We need the cap that closes the drive end of a small stepper motor and carries its front bearing. Measure from the stator's end face, forward.

- Stator: 42 mm square, round corners on 50 mm diameter.
- Coil ends: 24.6 mm bore, octagonal outside, 38.2 mm across flats, up to 6.3 mm high.
- Rotor: 23.8 mm across, turning, its end level with the stator's end face.
- Bearing: 16 mm outside, 5 wide, from 2.0 to 7.0 mm, pressed forward with 20 N. Its inner ring is 8.5 mm across and must run free.
- Gearbox plate: seats at 8.5 mm, with a 22 mm centring bore to enter by 2 mm.
- A turning 8.2 mm hub passes through the middle.
- M3 screws on a 31 mm square: four from behind reach 3.6 mm, four from the front come back to 4.5 mm.

The motor hangs from this cap, with 0.6 N m of torque in a knock. Dry, dusty air. 50,000 a year.

The cavity, boss and lugs suit a die casting in A380, and 50,000 a year pays for the die. The outside has 1° of draft and the cavity 3°. The floor is 1.5 mm thick, and so are the side walls at the mouth. The corners are solid for the screws, about 7.5 mm thick, so pores are likeliest there, around the threads. The threads have strength to spare for them: an M3 screw tightened to 0.8 N m pulls about 1.3 kN, which over the shorter grip of 3.6 mm is about 50 MPa of shear, and sound A380 takes about 190 MPa.

What must be true is turned: a 16.01 mm bearing seat in a boss 20 mm across at its root, a 50.02 mm register in four corner lugs 2 mm high, and a 21.99 mm pilot standing 2 mm proud. The register and bearing seat share one chucking, since any error between them shifts the rotor in its air gap.

A 10 mm centre hole clears the inner ring and leaves 0.9 mm around the hub, while the floor still backs the outer ring. The corner holes are tapped M3 right through, so one thread takes the screws from both sides.

CAD program (FreeCAD, mm):

```python
"""Front cap."""

import math

import FreeCAD as App
import Part
from FreeCAD import Vector

M3 = 3
MOTOR_OD = 16
SEAT = 0.01
SLIP = 0.02
REGISTER = 0.01  # off the pilot that centres the gearbox plate
LEAD_IN = 0.3  # chamfer at seats and registers
FRAME, CORNER, EDGE = 42, 4, 0.4
BOLT_SQUARE, PILOT_D, PILOT_H = 31, 22, 2
CAP_H, LUG_H = 8.5, 2  # the corner lugs centre a cap on the stator
LUG_FROM = 14.3  # a lug ends in a land, not a feather edge
DRAFT, CORE_DRAFT, CAST_R, STOCK = 1, 3, 0.8, 0.4  # die casting; STOCK is turned off the seats
FLOOR, CAVITY, CAVITY_CORNER, CAVITY_R = 1.5, 39, 11.55, 2
BOSS_D, BOSS_H, CAP_HOLE = 20, 7.5, 10  # CAP_HOLE clears the bearing's inner ring
STATOR_D = 50
CORNER_BOLTS = [(x * BOLT_SQUARE / 2, y * BOLT_SQUARE / 2) for x, y in ((1, 1), (-1, 1), (-1, -1), (1, -1))]


def turned(*profile):
    """A solid of revolution about z, from the (diameter, z) corners of its section."""
    points = [Vector(d / 2, 0, z) for d, z in profile]
    section = Part.Face(Part.makePolygon(points + points[:1]))
    return section.revolve(Vector(0, 0, 0), Vector(0, 0, 1), 360)


def socket(d, floor, mouth):
    """The room of a bore from its floor to its chamfered mouth."""
    lead = math.copysign(LEAD_IN, mouth - floor)
    return turned((0, floor), (d, floor), (d, mouth - lead), (d + 2 * LEAD_IN, mouth), (0, mouth))


def spigot(d, root, end):
    """A round step from its root to its chamfered end."""
    lead = math.copysign(LEAD_IN, end - root)
    return turned((0, root), (d, root), (d, end - lead), (d - 2 * LEAD_IN, end), (0, end))


def cut_square(side, corner, radius=0, z=0, inset=0):
    """The wire of a square with cut corners at height z, with all its sides moved in by inset."""
    a = side / 2 - inset
    b = side / 2 - corner - inset * (math.sqrt(2) - 1)
    points = [
        Vector(x, y, z)
        for x, y in ((a, b), (b, a), (-b, a), (-a, b), (-a, -b), (-b, -a), (b, -a), (a, -b))
    ]
    if not radius:
        return Part.makePolygon(points + points[:1])

    r = radius - inset
    setback = r * math.tan(math.pi / 8)
    gap = r / math.cos(math.pi / 8) - r  # from a sharp corner to its arc
    arcs = []
    for i, p in enumerate(points):
        before = (points[i - 1] - p).normalize()
        after = (points[(i + 1) % 8] - p).normalize()
        middle = p + (before + after).normalize() * gap
        arcs.append((p + before * setback, middle, p + after * setback))
    edges = []
    for i, (start, middle, end) in enumerate(arcs):
        edges.append(Part.Arc(start, middle, end).toShape())
        edges.append(Part.makeLine(end, arcs[(i + 1) % 8][0]))
    return Part.Wire(edges)


def narrowing(height, draft):
    """How far a drafted wall moves in over a height."""
    return height * math.tan(math.radians(draft))


def cap_cavity():
    # room for the coil ends
    depth = CAP_H - FLOOR
    mouth = cut_square(CAVITY, CAVITY_CORNER, CAVITY_R, CAP_H)
    floor = cut_square(CAVITY, CAVITY_CORNER, CAVITY_R, FLOOR, narrowing(depth, CORE_DRAFT))
    room = Part.makeLoft([floor, mouth], True, True)
    return room.fuse(Part.Face(mouth).extrude(Vector(0, 0, STOCK)))


def cap_casting(face_stock=0):
    """The cap as cast, without its pilot: the finished outer face is at z = 0, the stator's end face at CAP_H, so forward is -z."""
    outline = cut_square(FRAME, CORNER, z=CAP_H)
    face = cut_square(FRAME, CORNER, z=-face_stock, inset=narrowing(CAP_H + face_stock, DRAFT))
    cap = Part.makeLoft([face, outline], True, True)
    rim = [e for e in cap.Edges if abs(e.CenterOfMass.z + face_stock) < 0.01]
    cap = cap.makeChamfer(EDGE + face_stock, rim)

    # corner lugs
    stator = Part.makeCylinder(STATOR_D / 2 - STOCK, LUG_H, Vector(0, 0, CAP_H))
    lugs = Part.Face(outline).extrude(Vector(0, 0, LUG_H)).cut(stator)
    lugs = lugs.cut(Part.makeBox(2 * LUG_FROM, 2 * FRAME, LUG_H, Vector(-LUG_FROM, -FRAME, CAP_H)))
    lugs = lugs.cut(Part.makeBox(2 * FRAME, 2 * LUG_FROM, LUG_H, Vector(-FRAME, -LUG_FROM, CAP_H)))
    cap = cap.fuse(lugs)

    # stock on the stator's seat
    cap = cap.fuse(Part.Face(outline).extrude(Vector(0, 0, STOCK)).common(stator)).removeSplitter()
    cap = cap.cut(cap_cavity())

    # bearing boss
    height = BOSS_H - FLOOR
    boss = Part.makeCone(BOSS_D / 2, BOSS_D / 2 - narrowing(height, CORE_DRAFT), height, Vector(0, 0, FLOOR))
    cap = cap.fuse(boss).removeSplitter()
    cap = cap.makeFillet(CAST_R, [e for e in cap.Edges if abs(e.CenterOfMass.z - FLOOR) < 0.01])

    bottom = FLOOR + STOCK
    depth = BOSS_H - bottom
    radius = MOTOR_OD / 2 - STOCK / 2
    core = Part.makeCone(radius - narrowing(depth, CORE_DRAFT), radius, depth, Vector(0, 0, bottom))
    core = core.makeFillet(CAST_R, [e for e in core.Edges if abs(e.CenterOfMass.z - bottom) < 0.01])
    return cap.cut(core)


def cap_seats():
    # what one chucking cuts from a cap: stator register, bearing seat and shaft hole
    register = socket(STATOR_D + SLIP, CAP_H, CAP_H + LUG_H)
    bearing = socket(MOTOR_OD + SEAT, FLOOR, BOSS_H)
    hole = Part.makeCylinder(CAP_HOLE / 2, 2 * CAP_H, Vector(0, 0, -CAP_H))
    return register.multiFuse([bearing, hole])


def front_cap_casting():
    pilot = Part.makeCylinder(PILOT_D / 2 + STOCK, PILOT_H, Vector(0, 0, -PILOT_H))
    return cap_casting(STOCK).fuse(pilot).removeSplitter()


cap = front_cap_casting()
cap = cap.cut(Part.makeBox(2 * FRAME, 2 * FRAME, FRAME, Vector(-FRAME, -FRAME, -FRAME)))
cap = cap.fuse(spigot(PILOT_D - REGISTER, 0, -PILOT_H)).removeSplitter()  # NEMA 17 pilot
cap = cap.cut(cap_seats())
for x, y in CORNER_BOLTS:  # tapped through for the screws from the front and from behind
    cap = cap.cut(Part.makeCylinder(M3 / 2, PILOT_H + CAP_H + LUG_H, Vector(x, y, -PILOT_H)))

result = cap.removeSplitter()
Part.show(result)
```
